A racing quadcopter carries its 200 g battery strapped against the underside of its bottom plate. Something must keep the pack from sliding and from being dented by what sticks out there. Distances are forward from the plate's rear edge and to each side of the centre line, in mm.

1. The plate is 80 long and at least 40 wide over most of its length. Over the front 6.5 it narrows to 27, with rounded corners.
2. Screw heads, 5.7 in diameter and 1.65 high, stand at 4.7 (±11.6), 20.2 (±15.25), 50.7 (±15.25) and 71.4 (±15.3).
3. A cable tie, 2.5 wide and 1 thick, crosses at 9.9, out to ±6.2.
4. The plate has windows: 20 wide and 38 long centred at 34.4, crossed by one 30 wide and 20 long at 35.4, and one 14 wide and 17 long at 66.4. Leave them open.
5. Keep it light. The number is 500 a year.

Grip and cushioning both point to rubber. A flat sheet does the whole job, so the pad is laser-cut and needs no tool.

The screw heads fix the thickness. At 2 mm the sheet stands 0.35 mm proud of them, so the pack rests on rubber and not on steel.

Each of the middle four heads gets a 7 mm wide notch that runs out to the side. A closed hole would leave a rim of only 0.75 mm beside the head, which would tear. The cable tie has an opening of 13.4 x 3.5 mm. The plate's windows are repeated in the pad, as rubber there would rest on nothing and only add weight.

At the front and rear heads the pad's whole corner is cut away, starting 3.5 mm from the head's centre as the notches do. A notch alone would leave a strip only 0.8 mm wide and 8 mm long behind each rear head, which would tear. At the front it would leave square corners that stand over 3 mm beyond the plate's slanting ones, where they would hang loose.

The pad is 39 mm wide and 79 mm long, so that it ends about 0.5 mm inside the plate at the front and at the rear.

The part in CadQuery (millimetres):

```python
"""Battery pad.

y runs rearward, and y = 0 lies 23.4 forward of the plate's rear edge. The face at z = 0 is the battery's, the other one the plate's.
"""

import cadquery as cq

FRONT_POST, REAR_POST = (15.3, -48), (11.6, 18.7)
BOTTOM_WINDOWS = [(-43, 14, 17), (-11, 20, 38), (-12, 30, 20)]  # y, width, length; the last two make a cross between the middle four screws, and air the electronics above the plate
WINDOW_CORNER = 2
STACK_Y = -12
STACK_PITCH = 30.5
PAD_WIDTH, PAD_FRONT, PAD_REAR, PAD_THICKNESS, PAD_HOLE = 39, -56, 23, 2, 7
TIE = 1
TIE_WIDTH = 2.5
TIE_X = 5.2
TIE_Y = 13.5


def both_sides(x, y):
    return [(-x, y), (x, y)]


POSTS = both_sides(*FRONT_POST) + both_sides(*REAR_POST)
STACK_HOLES = [(x * STACK_PITCH / 2, y * STACK_PITCH / 2) for y in (-1, 1) for x in (-1, 1)]
STACK_POSTS = [(x, STACK_Y + y) for x, y in STACK_HOLES]


def bottom_windows():
    windows = cq.Workplane("XY")
    for y, width, length in BOTTOM_WINDOWS:
        windows = windows.moveTo(0, y).rect(width, length).extrude(PAD_THICKNESS)
    return windows.edges("|Z").fillet(WINDOW_CORNER)


pad = (
    cq.Workplane("XY")
    .moveTo(0, (PAD_FRONT + PAD_REAR) / 2)
    .rect(PAD_WIDTH, PAD_REAR - PAD_FRONT)
    .extrude(PAD_THICKNESS)
)

# notches round the middle four screw heads
notches = (
    cq.Workplane("XY")
    .pushPoints([(x + PAD_HOLE * (1 if x > 0 else -1) / 2, y) for x, y in STACK_POSTS])
    .slot2D(2 * PAD_HOLE, PAD_HOLE)
    .extrude(PAD_THICKNESS)
)

# at the front and rear heads the whole corner goes, with its inner edge rounded about the head
corners = (
    cq.Workplane("XY")
    .pushPoints([(x + PAD_HOLE * (1 if x > 0 else -1), y + PAD_HOLE * (1 if y > 0 else -1)) for x, y in POSTS])
    .rect(3 * PAD_HOLE, 3 * PAD_HOLE)
    .extrude(PAD_THICKNESS)
    .edges("|Z")
    .fillet(PAD_HOLE / 2)
)

tie_slot = (
    cq.Workplane("XY")
    .moveTo(0, TIE_Y)
    .rect(2 * (TIE_X + TIE) + 1, TIE_WIDTH + 1)
    .extrude(PAD_THICKNESS)
    .edges("|Z")
    .fillet(0.5)
)

result = pad.cut(notches).cut(corners).cut(bottom_windows()).cut(tie_slot)
```
